Rear body of an air chuck, 1,000 a year: the cylinder, bolted to the spindle. Heights are from the rear face.
- Flange: spigot 130 mm, 4 mm high; three M8 on a 142 mm circle, entering 10 mm.
- Piston: 139.75 mm across; rim stops at 21 mm, front reaches 43.5 mm.
- Air stem: 24.75 mm, slides through the rear wall, sealed. Its flange (58 mm) comes back to 18 mm, its air outlet to 14.2 mm.
- Partition: 145.9 mm across, 43.5 to 52 mm, 0.2 mm free behind.
- Front body: 145.98 mm spigot, 52 to 69 mm; joint at 69.2 mm; nine M6 on a 158 mm circle, 26, 60 and 94 degrees from each jaw, entering 9 mm; 6 mm dowel at 43 degrees.
- Three jaws, 42.5 mm wide, slide at 69 mm out to the rim, each pressing with about 10 kN.

Air: 0.8 MPa. Rim: up to 190 mm.

This piece holds pressure, centres the chuck and carries the jaws' tipping load. I turn it from a sawn C45 slug, which can be hardened locally. Only the three lands under the jaws are hardened; they lie 0.2 mm below the joint face and are ground at 69 mm.

The rim is 172 mm, which leaves 16 mm of wall round the 140 mm bore. Recess, cylinder and stem bore must share one axis, so rim and bores are finished in one holding, with the cup centred on its finished recess.

The bore's floor is at 21 mm, and the M8 drillings end 4 mm below it. Inside that floor a 124 mm well goes down to 14 mm. It clears the stem's flange, keeps the air outlet open and leaves an 8 mm wide ring as the piston's stop. The rear wall is then 9.5 mm thick, enough for the stem's O-ring groove. The mouths of bore and seat have slim lead-ins so that O-rings pass uncut.

CAD program (CadQuery, mm):

```python
"""Housing. The cup that is the cylinder, with the spindle face on its back."""

from math import cos, radians, sin, tan
import cadquery as cq

BODY_D = 172
JAWS = 3
JAW_ANGLES = [k * 360 / JAWS for k in range(JAWS)]
STROKE = 10.5  # of the piston
EDGE = 0.5  # edge breaks and lead-ins
SEAL_LEAD, SEAL_LEAD_L = 0.7, 1.5  # lead-in that an O-ring passes: 25 degrees
DRILL_POINT, JIG_POINT = 140, 118  # carbide drills on the machines, twist drills in a jig
TAP_DRILL = {4: 3.3, 5: 4.2, 6: 5.0, 8: 6.8, 10: 8.5, 12: 10.2}
STEM_GROOVE = (29.1, 3.6)
GUIDE_Z = 69  # floor of the jaw slots
SEAM = 0.2  # the joint with the front body lies just ahead of it
HOUSING_L = GUIDE_Z + SEAM
NOTCH_Z = GUIDE_Z  # a hardened land under each jaw, ground level with that floor, carries the guideway out to the rim and takes the jaw's tipping load
RIM_CHAMFER = 1
RECESS_D, RECESS_DEPTH = 130, 4.5  # H6, for the spigot of a 160 class spindle flange
RECESS_CHAMFER, RECESS_FILLET = 0.8, 0.8
MOUNT_M, MOUNT_PCD, MOUNT_ANGLE, MOUNT_MOUTH = 8, 142, -3.5, 9.5
MOUNT_THREAD, MOUNT_DRILL = 11, 15  # depths
BORE_D, FLOOR_Z = 140, 21  # cylinder; its floor leaves 4 mm over the mounting holes
WELL_D, WELL_Z = 124, 14  # lets the air behind the piston
SEAT_D = 146  # takes partition and front body
STEM_D = 25
STEM_RING_Z = 9.3
BODY_M = 6
BODY_PCD = 158
BODY_SCREW_ANGLES = [a + b for a in JAW_ANGLES for b in (26, 60, 94)]  # three between each two jaws
BODY_THREAD, BODY_DRILL = 11.5, 14
DOWEL_D = 6
DOWEL_ANGLE = 43
DOWEL_SEAT, DOWEL_PRESS = 9, 0.03
DOWEL_DRILL, DOWEL_SUMP = 5.8, 1  # the hole before grinding, and how much deeper it goes
PISTON_T = 12
PISTON_Z = FLOOR_Z + STROKE  # drawn fully forward: jaws open
PARTITION_FLOAT = 0.2  # air and piston press it on the spigot; the gap behind it lets the body's joint close
PARTITION_Z = PISTON_Z + PISTON_T
SHOULDER_Z = PARTITION_Z - PARTITION_FLOAT
SLOT_W = 44
Z_AXIS = ((0, 0, 0), (0, 1, 0))  # in the coordinates of a half section


def polar(r, angle):
    return (r * cos(radians(angle)), r * sin(radians(angle)))


def circle_of(pcd, angles):
    return [polar(pcd / 2, a) for a in angles]


MOUNT_HOLES = circle_of(MOUNT_PCD, [a + MOUNT_ANGLE for a in JAW_ANGLES])
BODY_HOLES = circle_of(BODY_PCD, BODY_SCREW_ANGLES)
DOWEL_AT = polar(BODY_PCD / 2, DOWEL_ANGLE)


def point_length(d, angle=DRILL_POINT):
    """The length of a drill's cone."""
    return d / 2 / tan(radians(angle / 2))


def half_section(points):
    """A closed (r, z) outline, ready to revolve about z."""
    return cq.Workplane("XZ").polyline(points).close()


def blind_hole(d, depth, mouth=None, point=DRILL_POINT):
    """A drilled hole from z = 0 downward, with its point and a chamfered mouth."""
    top = [(mouth / 2, 0), (d / 2, (d - mouth) / 2)] if mouth else [(d / 2, 0)]
    outline = [(0, 0), *top, (d / 2, -depth), (0, -depth - point_length(d, point))]
    return half_section(outline).revolve(360, *Z_AXIS)


def tapped_hole(m, thread, drill, mouth=None, point=DRILL_POINT):
    """A blind tapped hole from z = 0 downward."""
    mouth, core = mouth or m + EDGE, TAP_DRILL[m]
    outline = [(0, 0), (mouth / 2, 0), (m / 2, (m - mouth) / 2), (m / 2, -thread), (core / 2, -thread),
               (core / 2, -drill), (0, -drill - point_length(core, point))]
    return half_section(outline).revolve(360, *Z_AXIS)


def ring_groove(groove, z, open_to):
    """The section of an O-ring groove, centred on z, that opens to the diameter open_to."""
    d, width = groove
    return half_section([(d / 2, z - width / 2), (open_to / 2, z - width / 2), (open_to / 2, z + width / 2), (d / 2, z + width / 2)])


def housing_profile():
    """Recess, outside and inside as (r, z), each from the end at which it is open."""
    rim, spigot, stem, bore, seat = BODY_D / 2, RECESS_D / 2, STEM_D / 2, BORE_D / 2, SEAT_D / 2
    recess = [(spigot + RECESS_CHAMFER, 0), (spigot, RECESS_CHAMFER), (spigot, RECESS_DEPTH), (stem + EDGE, RECESS_DEPTH), (stem, RECESS_DEPTH + EDGE)]
    outside = [(rim - RIM_CHAMFER, 0), (rim, RIM_CHAMFER), (rim, HOUSING_L)]
    inside = [(seat + SEAL_LEAD, HOUSING_L), (seat, HOUSING_L - SEAL_LEAD_L), (seat, SHOULDER_Z),
              (bore + SEAL_LEAD, SHOULDER_Z), (bore, SHOULDER_Z - SEAL_LEAD_L), (bore, FLOOR_Z),
              (WELL_D / 2, FLOOR_Z), (WELL_D / 2, WELL_Z), (stem + EDGE, WELL_Z), (stem, WELL_Z - EDGE)]
    return recess, outside, inside


recess, outside, inside = housing_profile()
housing = (
    half_section([*reversed(recess), *outside, *inside])
    .revolve(360, *Z_AXIS)
    .edges("%CIRCLE")
    .filter(lambda e: abs(e.Center().z - RECESS_DEPTH) < 0.1 and e.radius() > STEM_D)
    .fillet(RECESS_FILLET)
)

notches = (
    cq.Workplane("XY", origin=(0, 0, NOTCH_Z))
    .polarArray(WELL_D / 2 + BODY_D / 4, 0, 360, JAWS)
    .rect(BODY_D / 2, SLOT_W)
    .extrude(HOUSING_L - NOTCH_Z)
)
housing = housing.cut(notches)
housing = housing.cut(ring_groove(STEM_GROOVE, STEM_RING_Z, STEM_D - 1).revolve(360, *Z_AXIS))

mount_hole = tapped_hole(MOUNT_M, MOUNT_THREAD, MOUNT_DRILL, MOUNT_MOUTH, JIG_POINT).rotate((0, 0, 0), (1, 0, 0), 180)
for x, y in MOUNT_HOLES:
    housing = housing.cut(mount_hole.translate((x, y, 0)))

body_hole = tapped_hole(BODY_M, BODY_THREAD, BODY_DRILL, point=JIG_POINT)
for x, y in BODY_HOLES:
    housing = housing.cut(body_hole.translate((x, y, HOUSING_L)))

dowel_seat = blind_hole(DOWEL_D - DOWEL_PRESS, DOWEL_SEAT, DOWEL_D + EDGE)
dowel_drill = blind_hole(DOWEL_DRILL, DOWEL_SEAT + DOWEL_SUMP, point=JIG_POINT)
for hole in (dowel_seat, dowel_drill):
    housing = housing.cut(hole.translate((*DOWEL_AT, HOUSING_L)))

result = housing
```
